Wet fingers struggle to pull a cuvette from its holder in a spectrophotometer. This part raises it by 13 mm when the user lifts a finger grip.

Datum: the holder's underside, closed by a plate, and its pocket's centre.
- **Holder:** 36 mm high, 24 mm square, with a 12.85 mm square pocket. A T-slot runs up its -x wall. The slot's bar is 11.4 wide and 1.3 thick, centred at x = -8.35; its neck, 7.4 wide, opens into the pocket.
- **Cuvette:** 12.5 mm square, 45 high. Its underside must rest 1 mm up.
- **Light:** runs along x through holder and cuvette, 21 mm up, at most 5 mm high and 2 wide. It must pass when the lifter is down.
- **Stop:** a 2 mm screw crosses the T-slot from outside, 31 mm up.

Lifting takes at most 5 N. Liquids: water and 70% ethanol. We make 2,000 instruments a year, with one in each.

A single strip can be foot, slide and finger grip. I cut it from 1 mm stainless steel and bend it twice, which needs no coating against water or ethanol. The 1 mm foot is also the height at which the cuvette must rest.

The upright is 11 mm wide and runs in the T-slot's bar. Foot and lowest 4 mm narrow to 7 mm to pass the neck. The foot reaches almost across the pocket, so the cuvette can't tip off it.

One slot, 5 mm wide and from 17 to 33.5 mm up, serves twice. It passes the light when the lifter is down, and its lower end meets the 2 mm screw after 30 - 17 = 13 mm of lift.

The grip turns outward about 2.5 mm above the cuvette's top, clear of the glass. A 5 N pull at its end, 11 mm out, bends the 6 mm of strip left beside the slot: 55 N mm / 1 mm³ = 55 MPa, about a quarter of the steel's yield.

The model, in CadQuery:

```python
"""Lifter. Its slot passes the beam and the stop screw."""

import cadquery as cq

WELL_FLOOR = 33
BEAM_Z = 108
LEG = 30
CUVETTE_H = 45
POCKET = 12.85
Z_HEIGHT = 20
STAGE_T = 7.8
STAGE_LIFT = 4.2
STAGE_TOP = WELL_FLOOR + STAGE_LIFT + STAGE_T
PLATFORM_T = 6
PLATFORM_Z = STAGE_TOP + LEG
PLATE_TOP = PLATFORM_Z + 2 * PLATFORM_T
CELL_W = 24
LIFTER_T, LIFTER_W, LIFTER_TONGUE, LIFTER_X = 1, 11, 7, -8.35
LIFT, LIFTER_STOP = 13, 31  # the lifter runs in a T-slot, up to a screw at that height

LIFTER_FOOT = BEAM_Z - Z_HEIGHT - PLATE_TOP

low, high, slot = LIFTER_FOOT - LIFTER_T / 2, CUVETTE_H + 4, (LIFTER_STOP - 1 - LIFT, LIFTER_STOP + 2.5)
half = LIFTER_T / 2
foot_end, top_end = POCKET / 2 - 0.4, LIFTER_X - 11
rear, front = LIFTER_X - half, LIFTER_X + half

lifter = (
    cq.Workplane("XZ")
    .polyline([
        (foot_end, low - half),
        (rear, low - half),
        (rear, high - half),
        (top_end, high - half),
        (top_end, high + half),
        (front, high + half),
        (front, low + half),
        (foot_end, low + half),
    ])
    .close()
    .extrude(LIFTER_W / 2, both=True)
)

# bends: inner radius LIFTER_T, outer radius 2 * LIFTER_T
for x, z, radius in (
    (rear, low - half, 2 * LIFTER_T),
    (front, low + half, LIFTER_T),
    (front, high + half, 2 * LIFTER_T),
    (rear, high - half, LIFTER_T),
):
    lifter = lifter.edges("|Y").edges(cq.selectors.NearestToPointSelector((x, 0, z))).fillet(radius)

# the foot narrows to a tongue
shoulders = (
    cq.Workplane("XY", origin=(0, 0, -1))
    .pushPoints([(0, s * (LIFTER_TONGUE / 2 + LIFTER_W) / 2) for s in (-1, 1)])
    .rect(2 * CELL_W, LIFTER_W - LIFTER_TONGUE / 2)
    .extrude(5)
)
slot_cutter = (
    cq.Workplane("YZ", origin=(LIFTER_X, 0, 0))
    .center(0, sum(slot) / 2)
    .slot2D(slot[1] - slot[0], 5, 90)
    .extrude(1, both=True)
)

result = lifter.cut(shoulders).cut(slot_cutter)
```
